A robot arm stands on a post inside a control cabinet. This is the post's shaft, between a foot plate and a head plate that are both welded to it.

- The plates' facing sides are 834 mm apart. The head plate is 176 × 164 mm, and the shaft with its weld must stay under it.
- The arm bends the post by up to 1100 N m in any direction and twists it by as much. With its load it weighs 95 kg.
- The post's bending may lower a tool 1.55 m out by 1 mm at most.
- Two 7 mm cables, a 4 mm cable and a 6 mm hose enter from one side, 640 mm above the foot plate, and leave through the head. Their plugs measure up to 16 × 8 mm.
- Indoors; 150 pieces a year.

Stiffness decides this part, not strength. The shaft is S235 square tube, 140 × 140 × 8 mm, sawn to 834 mm. Over that length 1100 N m tilts the top by ML/EI, about 0.00037 rad, which lowers a tool 1.55 m out by about 0.6 mm. A 4 mm wall would use up the whole 1 mm.

A closed tube also resists the twist, and its hollow takes the cables and the hose. The 140 mm width leaves 12 mm or more under the head plate's edges for the weld.

One round port of 50 mm is milled through one wall, 640 mm up. It passes the plugs one after another and leaves room for a grommet. The other three walls stay whole. At the port, the weakest section, the bending stress is still under 15 MPa.

Stock tube needs only a saw cut at each end and this one hole before welding.

The part in CadQuery (millimetres):

```python
"""Column, lying along x with its foot at x = 0; the port looks toward +z."""

import cadquery as cq

DECK_Z = 240
COLUMN, COLUMN_WALL, COLUMN_R, COLUMN_PORT, COLUMN_PORT_Z = 140, 8, 12, 50, 640
BOLSTER_T = 20
SOLE_T = 15
COLUMN_HEAD = (176, 164, 28)
HEAD_PROUD = 2
CAB_H = 895
ROOF_Z = DECK_Z + CAB_H
COLUMN_Z = DECK_Z + BOLSTER_T + SOLE_T
COLUMN_L = ROOF_Z + HEAD_PROUD - COLUMN_HEAD[2] - COLUMN_Z


def square_bar(length, side, r):
    """Along x from 0."""
    return cq.Workplane("YZ").rect(side, side).extrude(length).edges("|X").fillet(r)


column = square_bar(COLUMN_L, COLUMN, COLUMN_R).cut(
    square_bar(COLUMN_L, COLUMN - 2 * COLUMN_WALL, COLUMN_R - COLUMN_WALL)
)

# the harness enters here
port = (
    cq.Workplane("XY", origin=(COLUMN_PORT_Z, 0, 0))
    .circle(COLUMN_PORT / 2)
    .extrude(COLUMN)
)

result = column.cut(port)
```
